Two small bearings take the thrust of a ball screw, up to 565 N towards the motor. Their outer rings need a cap that clamps them in the housing.

Distances run from the front ring's face towards the motor, about the screw's axis. The ring's face spans 9.6 to 12 mm diameter and stands 0.1 mm out of the housing. The housing's recess is 22 mm in diameter and open at the top, where the housing ends 7 mm above the axis. It has four M2 threads, 15 mm apart across and 8 mm in height. A locknut, 7 mm across flats and 2.2 mm thick, turns in the middle and is already tight when the cap goes on. A coupling 12 mm in diameter turns from 2.3 mm onward. Annual need: 900, for clean indoor machines.

The coupling sets the thickness. At 2 mm the cap keeps 0.3 mm from it and is as stiff as the gap allows. The screw heads stand beside the coupling: at 8.5 mm from the axis, a 3.8 mm head leaves 0.6 mm to its rim.

A 9.6 mm hole covers the ring's whole face, yet passes over the fitted locknut, which measures 8.1 mm across its corners. So the nut can be tightened first with nothing in the way.

The outline is a 21.7 mm disc, 0.15 mm clear of the recess all round. Two flats 14 mm apart bring it level with the housing's open top, and keep it the same either way up.

It is laser cut from 2 mm stainless 17-4PH, aged after cutting to condition H900, and used flat, uncoated. Thrust towards the motor loads each M2 screw with at most 565 / 4 = 141 N on top of its clamping force. The 0.1 mm by which the ring stands out keeps the cap off the housing.

Bending decides the steel. Above and below the hole only two bridges, 2.2 mm wide and 2 mm thick, resist bending: 2 x 2.2 x 2² / 6 = 2.93 mm³. To hold the rings safely against 565 N, the screws are tightened to 0.1 N m and so clamp with about 250 N each, 500 N on either side. Even if the ring bears only at its outermost points, 1.5 mm inside the screws, the bridges see 500 x 1.5 / 2.93 = 256 MPa, and annealed 304 yields at about 210 MPa. The aged 17-4PH yields at 1170 MPa. That holds even with the ring's pressure spread evenly, a lever of 4.1 mm: clamping and thrust together give 782 x 4.1 / 2.93 = 1094 MPa.

CAD program (OpenSCAD, mm):

```openscad
// Bearing cap. Passes over the locknut and clamps the outer rings. Its zero is on the face that bears on them.

$fn = 96;

m2_clear = 2.2;
housing_top = 7;
bearing_outer_land = 9.6;
// of 17-4PH, aged to H900: annealed 304 would yield beside the hole
cap_d = 21.7;
cap_t = 2;
cap_screws = [15, 8];

// The four corners of a rectangle about the origin.
module grid(x, y) {
    for (i = [-1, 1], j = [-1, 1])
        translate([i * x / 2, j * y / 2])
            children();
}

linear_extrude(cap_t)
    difference() {
        intersection() {
            circle(d = cap_d);
            square([cap_d, 2 * housing_top], center = true);
        }
        circle(d = bearing_outer_land);
        grid(cap_screws[0], cap_screws[1])
            circle(d = m2_clear);
    }
```
